A turntable's upright spindle clamps a worm wheel to a bearing pair and lets the wires through its middle. All heights are from its lower end. The two 20 x 32 x 7 bearings, whose inner rings have a face up to 23.8 mm across, fill 2.05 to 16.05. The wheel's hub, with a 20.03 mm bore, follows up to 26.5, and then comes a lock nut, M20 x 1 and 6 mm high. The table's roof is at 33.5. A slip ring, 12.4 mm across, enters from below up to 14, and its 5 mm tail goes on to 21. The nut is tightened from above before the table is on, so the spindle must be held from below. It turns endlessly at up to 450 degrees a second under a 1.1 kg gripper and part; 20 are made a year.

The nut pulls everything against a flange at the bottom, so bearing seat, flange and thread must run true to each other. They are turned in one chucking from stainless 303, which needs no coating on its fits.

The flange is 23.5 mm across and bears on the inner ring only. The 20 mm seat runs through both bearings and on into the wheel's hub as far as 23.35. An 18.4 mm neck from there to 26 lets the thread tool run out, and M20 x 1 continues to the end at 33, half a millimetre under the table's roof.

From below, a 14 mm room 15 deep takes the slip ring and leaves 3 mm of wall under the bearings. Above it the bore shrinks to 5.1 mm, just enough for the tail and the wires, which keeps the threaded end stiff under the nut.

A slot 3 mm wide and 1.5 deep across the lower face takes a blade that holds the spindle.

CAD program (CadQuery, mm):

```python
"""Spindle."""

import cadquery as cq

LEAD_IN = 0.4
PRELOAD_SHIM = 0.1  # between the outer rings of a bearing pair, picked to suit its play; the nut draws the inner rings together
TABLE_BEARING = (20, 32, 7)
WHEEL_HUB_D = 23.5
CAP_SPIGOT = 2
SPINDLE_FLANGE = CAP_SPIGOT + PRELOAD_SHIM / 2
SPINDLE_LENGTH, SPINDLE_ROOM_D, SPINDLE_ROOM, SPINDLE_RELIEF, THREAD_START = 33, 14, 15, (23.35, 26, 18.4), 0.7
SPANNER_SLOT, SPANNER_DEEP = 3, 1.5
LEAD_BORE = 5.1


def turned(*profile):
    """Revolves a profile of (diameter, z) about Z."""
    return cq.Workplane("XZ").polyline([(d / 2, z) for d, z in profile]).close().revolve(360, (0, 0), (0, 1))


d, (low, high, neck) = TABLE_BEARING[0], SPINDLE_RELIEF
spindle = turned(
    (SPINDLE_ROOM_D, LEAD_IN), (SPINDLE_ROOM_D + 2 * LEAD_IN, 0),
    (WHEEL_HUB_D, 0), (WHEEL_HUB_D, SPINDLE_FLANGE), (d, SPINDLE_FLANGE),
    (d, low), (neck, low), (neck, high), (d, high),
    (d, SPINDLE_LENGTH - THREAD_START), (d - 2 * THREAD_START, SPINDLE_LENGTH),  # M20 x 1 for a KM4 nut
    (LEAD_BORE, SPINDLE_LENGTH), (LEAD_BORE, SPINDLE_ROOM), (SPINDLE_ROOM_D, SPINDLE_ROOM),
)
# a blade holds it from below while a socket turns the nut
spindle = spindle.cut(
    cq.Workplane("XY").rect(2 * WHEEL_HUB_D, SPANNER_SLOT).extrude(SPANNER_DEEP)
)

result = spindle
```
